Where a detachable leg meets the frame of a bath bench, two tube ends face each other. We need a fitting between them that stops metal grinding on metal, centres the joint and covers the edge of the leg tube.

Datum: the top end of the leg tube, which is 25 mm outside with a 20.4 mm bore. It has two opposed 4 mm holes 10 mm below the datum. A 20 mm spigot comes down from the frame tube, which is also 25 mm outside and 20.4 inside, and enters the leg. The next fitting on the leg starts 18 mm below the datum.

The leg pushes up with as much as 1,100 N through this joint. The fitting must stay on the leg when the leg is pulled off by hand. It lives in soap and warm water. 120,000 a year.

This is a PP cap, 30 mm outside, that slips over the leg tube and reaches 17 mm down it, 1 mm short of the next fitting.

A 2 mm lip lies between the two tube ends. The frame tube presses on it over 164 mm², so 1,100 N gives 6.7 MPa, which PP bears. The lip's bore is 20.3 mm and guides the spigot closer than the leg's own 20.4 mm bore does.

Two pips, 0.5 mm high, snap into the tube's holes and keep the collar on. They are ramped at 30° all round, so they ride over the tube when fitted and strip off the mould core.

Injection moulding suits the number. One core, drawn from the open end, forms both bores, so no slides are needed, and the outside tapers toward the lip. The top edge is rounded for the hand.

The part in CadQuery (millimetres):

```python
"""Upper collar."""

from math import radians, tan
import cadquery as cq

SIDES = (-1, 1)  # left and right, or front and rear
TUBE_D = 25
SPIGOT_D = 20
COLLAR_LENGTH = 19
COLLAR_LIP = 2
UPPER_COLLAR_D = 30
PIP_AT = 10
PIP_TIP = 1.8
PIP_HEIGHT = 0.5
PIP_RAMP = 30


def turned(*points):
    """A body of revolution about z through (r, z) points."""
    return cq.Workplane("XZ").polyline(points).close().revolve(360, (0, 0, 0), (0, 1, 0))


d = UPPER_COLLAR_D
grips = TUBE_D
guides = SPIGOT_D

r, bore, lip, bottom = d / 2, grips / 2, guides / 2 + 0.15, COLLAR_LIP - COLLAR_LENGTH
part = (
    turned((bore + 0.16, bottom), (r, bottom), (r - 0.3, COLLAR_LIP), (lip, COLLAR_LIP), (lip + 0.03, 0), (bore, 0))
    .faces(">Z")
    .edges(cq.selectors.RadiusNthSelector(-1))
    .fillet(1.2)
)
for s in SIDES:  # ramped all round, so that they strip off the core
    pip = cq.Solid.makeCone(
        PIP_TIP / 2,
        PIP_TIP / 2 + 2 * PIP_HEIGHT / tan(radians(PIP_RAMP)),
        2 * PIP_HEIGHT,
        pnt=cq.Vector(0, s * (bore - PIP_HEIGHT), -PIP_AT),
        dir=cq.Vector(0, s, 0),
    )
    part = part.union(cq.Workplane(obj=pip))

result = part
```
